Each of a robot's six servo motors carries its encoder on the rear face, under a cap that keeps out dust and splashes. One cap must fit both motor sizes. Measure from the cap's sealing face and the shaft axis.
- Motor: four M4 threads at ±35, ±35 mm; a flat gasket 1 mm thick. The heads of the motor's tie bolts lie outside a square of ±53 mm.
- Inside, measured from the motor's face under the gasket: encoder Ø56, 20 mm high, with screw heads up to 23 mm.
- Signal socket: M12 × 1, square to one side wall, 16 mm up. Its thread reaches 10 mm in from the wall's outside and takes a 6 mm nut, 18 mm across flats.
- The motor's body may reach 100 °C.
- 900 a year.

At 900 a year a simple mould pays. Glass-filled PA6 stands the motor's heat and is stiff enough to press the gasket between four screws.

The foot is 84 mm square and 4 mm thick. Above it the cap has its corners cut off, which leaves a flat round each M4 head, so the screws stay short and outside the seal. It is 32 mm high with 3 mm walls, so there are 6 mm over the encoder's screw heads, and the gasket's thickness besides. A 3 mm wall also leaves 7 mm of the socket's thread inside for its 6 mm nut.

All walls have 1.3° of draft, inside and out alike, so the thickness stays even and the part leaves a two-plate mould. The socket's hole would need a sliding core, so I drill it afterwards, at Ø12.2 and square to the sloping wall.

The part in build123d (millimetres):

```python
"""Encoder cap."""

import math
from collections import namedtuple
from functools import cache
from build123d import *

STOCK = 3
DRAFT = 1.3
CLEARANCE = {3: 3.4, 4: 4.5, 5: 5.5, 6: 6.6, 8: 9, 10: 11, 12: 13.5, 16: 17.5, 20: 22}
X = Vector(1, 0, 0)
Y = Vector(0, 1, 0)
Z = Vector(0, 0, 1)
CAP, CAP_H, CAP_WALL, CAP_SCREWS = 84, 32, 3, 35


def unit(angle):
    return Vector(math.cos(math.radians(angle)), math.sin(math.radians(angle)))


def on(at, up):
    """The plane at a point whose z is up."""
    return Plane(at, x_dir=Y if abs(up.X) > 0.5 else X, z_dir=up)


def across(axis, level):
    """The sketch plane across an axis: (y, z) across X, (x, z) across Y, (x, y) across Z."""
    return {"X": Plane.YZ.offset(level), "Y": Plane.XZ.offset(-level), "Z": Plane.XY.offset(level)}[axis]


def corners(points):
    """A polygon's corners (x, y, radius) as the circles that round them; a hollow corner's radius is negative."""
    if sum(a[0] * b[1] - b[0] * a[1] for a, b in zip(points, points[1:] + points[:1])) < 0:
        points = points[::-1]
    circles = []
    for before, here, after in zip(points[-1:] + points[:-1], points, points[1:] + points[:1]):
        p = Vector(here[:2])
        come, go = (p - Vector(before[:2])).normalized(), (Vector(after[:2]) - p).normalized()
        r = math.copysign(here[2], come.cross(go).Z)
        centre = p + Z.cross(come + go) * (r / (1 + come.dot(go)))
        circles.append((centre.X, centre.Y, r))
    return circles


def oblong(x0, x1, y0, y1, r):
    return corners([(x0, y0, r), (x1, y0, r), (x1, y1, r), (x0, y1, r)])


def belt(circles, inset=0):
    """The outline that runs anticlockwise round circles (x, y, radius), moved in by inset."""
    wheels = [(Vector(x, y), r - inset) for x, y, r in circles]
    if len(wheels) == 1:
        return Wire.make_circle(wheels[0][1], Plane(wheels[0][0]))
    pairs = list(zip(wheels, wheels[1:] + wheels[:1]))
    normals = [math.degrees(math.atan2((b - a).Y, (b - a).X) + math.asin((r - s) / (b - a).length)) - 90 for (a, r), (b, s) in pairs]
    edges = []
    for ((a, r), (b, s)), come, go in zip(pairs, normals[-1:] + normals[:-1], normals):
        turn = (go - come) % 360 if r > 0 else -((come - go) % 360)
        edges.append(Edge.make_three_point_arc(a + unit(come) * r, a + unit(come + turn / 2) * r, a + unit(go) * r))
        edges.append(Edge.make_line(a + unit(go) * r, b + unit(go) * s))
    return Wire(edges)


def slab(circles, axis, root, tip, edge=0, draft=DRAFT, inset=0, both=False):
    """An outline drawn along an axis. It has its size at the tip, whose edge is rounded, and widens by the draft toward the root."""
    grow = abs(tip - root) * math.tan(math.radians(draft))
    ends = [across(axis, root) * belt(circles, inset - grow), across(axis, tip) * belt(circles, inset)]
    solid = Solid.make_loft(ends, ruled=True) if draft else Solid.extrude(Face(ends[0]), ends[1].center() - ends[0].center())
    rims = [e for e in solid.edges() for v in ([root, tip] if both else [tip]) if all(abs(getattr(e @ t, axis) - v) < 1e-4 for t in (0, 0.5, 1))]
    return solid.fillet(edge, rims) if edge else solid


def prism(circles, axis, start, end, edge=0, inset=0):
    return slab(circles, axis, start, end, edge, 0, inset, both=True)


def rod(at, up, d, length, tip=None):
    return Solid.make_cylinder(d / 2, length, on(at, up)) if tip is None else Solid.make_cone(d / 2, tip / 2, length, on(at, up))


def spun(profile, at=(0, 0, 0), up=Z):
    """A solid of revolution from corners (radius, height) or (radius, height, fillet)."""
    face = Face(Wire.make_polygon([(p[0], 0, p[1]) for p in profile]))
    for r, z, fillet_r in (p for p in profile if len(p) > 2):
        face = face.fillet_2d(fillet_r, [face.vertices().sort_by_distance((r, 0, z))[0]])
    return on(at, up) * Solid.revolve(face, 360, Axis.Z)


def annulus(bore, outer, z0, z1):
    return [(bore / 2, z0), (outer / 2, z0), (outer / 2, z1), (bore / 2, z1)]


Seat = namedtuple("Seat", "at up d depth lead honed", defaults=[1, False])  # a bore with a flat floor and a lead-in
Facing = namedtuple("Facing", "at up d inner", defaults=[0])  # a round face, cleared of its stock
Flat = namedtuple("Flat", "at up length width")  # an oblong face, cleared of its stock
Notches = namedtuple("Notches", "at up bolts width depth length", defaults=[30])  # slots from a ring of holes out through the rim
Groove = namedtuple("Groove", "at up d width depth")  # in a face, for an O-ring or a winding
Neck = namedtuple("Neck", "z d width depth")  # a groove round a pin of that diameter, for a set screw's tip
Holes = namedtuple("Holes", "spots up d depth kind thread pitch lead", defaults=["drill", 0, 0, 0])


def tap_drill(holes):
    return math.ceil(round((holes.d - holes.pitch) * 10, 3) - 0.5) / 10


def chips(cut):
    """What a machined feature takes away."""
    if isinstance(cut, Facing):
        return [spun([(cut.inner / 2, 0), (cut.d / 2, 0), (cut.d / 2, 2 * STOCK), (cut.inner / 2, 2 * STOCK)], cut.at, cut.up)]
    if isinstance(cut, Flat):
        return [on(cut.at, cut.up) * prism(oblong(-cut.length / 2, cut.length / 2, -cut.width / 2, cut.width / 2, 10), "Z", 0, 2 * STOCK)]
    if isinstance(cut, Seat):
        r = cut.d / 2
        mouth = [(r, -cut.lead), (r + cut.lead, 0)] if cut.lead else [(r, 0)]
        return [spun([(0, -cut.depth), (r, -cut.depth), *mouth, (0, 0)], cut.at, cut.up)]
    if isinstance(cut, Groove):
        return [spun(annulus(cut.d - cut.width, cut.d + cut.width, -cut.depth, 0), cut.at, cut.up)]
    if isinstance(cut, Neck):
        return [spun(annulus(cut.d - 2 * cut.depth, cut.d + 2, cut.z - cut.width / 2, cut.z + cut.width / 2))]
    if isinstance(cut, Notches):
        slot = prism([(cut.bolts.r, 0, cut.width / 2), (cut.bolts.r + cut.length, 0, cut.width / 2)], "Z", -cut.depth, STOCK)
        return [on(cut.at, cut.up) * Rot(0, 0, (k + 0.5) * 360 / cut.bolts.count) * slot for k in range(cut.bolts.count)]
    r = cut.d / 2
    core = tap_drill(cut) / 2 if cut.kind == "tap" else r
    point = 0 if cut.kind == "flat" else core * math.tan(math.radians(31))
    step = [(core, -cut.thread), (r, -cut.thread)] if cut.kind == "tap" else []
    mouth = [(r, -cut.lead), (r + cut.lead + STOCK, STOCK)] if cut.lead else [(r, STOCK)]
    hole = spun([(0, -cut.depth - point), (core, -cut.depth), *step, *mouth, (0, STOCK)])
    return [on(spot, cut.up) * hole for spot in cut.spots]


def machine(cuts):
    """Takes the features off the piece that is being built."""
    for cut in cuts:
        add(chips(cut), mode=Mode.SUBTRACT, clean=False)


QUARTERS = [(1, 1), (-1, 1), (-1, -1), (1, -1)]
CAP_SPOTS = [(a * CAP_SCREWS, b * CAP_SCREWS) for a, b in QUARTERS]
CAP_FOOT = 4
CAP_CHAMFER = 23
CAP_PLUG_Z = 16


def cap_outline():
    a, b = CAP / 2 - 1, CAP / 2 - 1 - CAP_CHAMFER
    return corners([(x, y, 8) for x, y in ((a, -b), (a, b), (b, a), (-b, a), (-a, b), (-a, -b), (-b, -a), (b, -a))])


SOCKET_UP = X.rotate(Axis.Y, -DRAFT)  # square to the cap's drafted wall
SOCKET_AT = Vector(CAP / 2 - 1 + (CAP_H - CAP_PLUG_Z) * math.tan(math.radians(DRAFT)), 0, CAP_PLUG_Z)
CAP_CUTS = [Holes([SOCKET_AT], SOCKET_UP, 12.2, CAP_WALL + 1)]


@cache
def cap_moulding():
    with BuildPart() as cap:
        add(slab(oblong(-CAP / 2, CAP / 2, -CAP / 2, CAP / 2, 6), "Z", 0, CAP_FOOT))
        add(slab(cap_outline(), "Z", CAP_FOOT, CAP_H, 3))
        add(slab(cap_outline(), "Z", 0, CAP_H - CAP_WALL, 1, inset=CAP_WALL), mode=Mode.SUBTRACT)
        add([rod((*p, 0), Z, CLEARANCE[4], CAP_FOOT) for p in CAP_SPOTS], mode=Mode.SUBTRACT)
    return cap.part


@cache
def make_encoder_cap():
    with BuildPart() as cap:
        add(cap_moulding())
        machine(CAP_CUTS)
    return cap.part


result = make_encoder_cap()
```
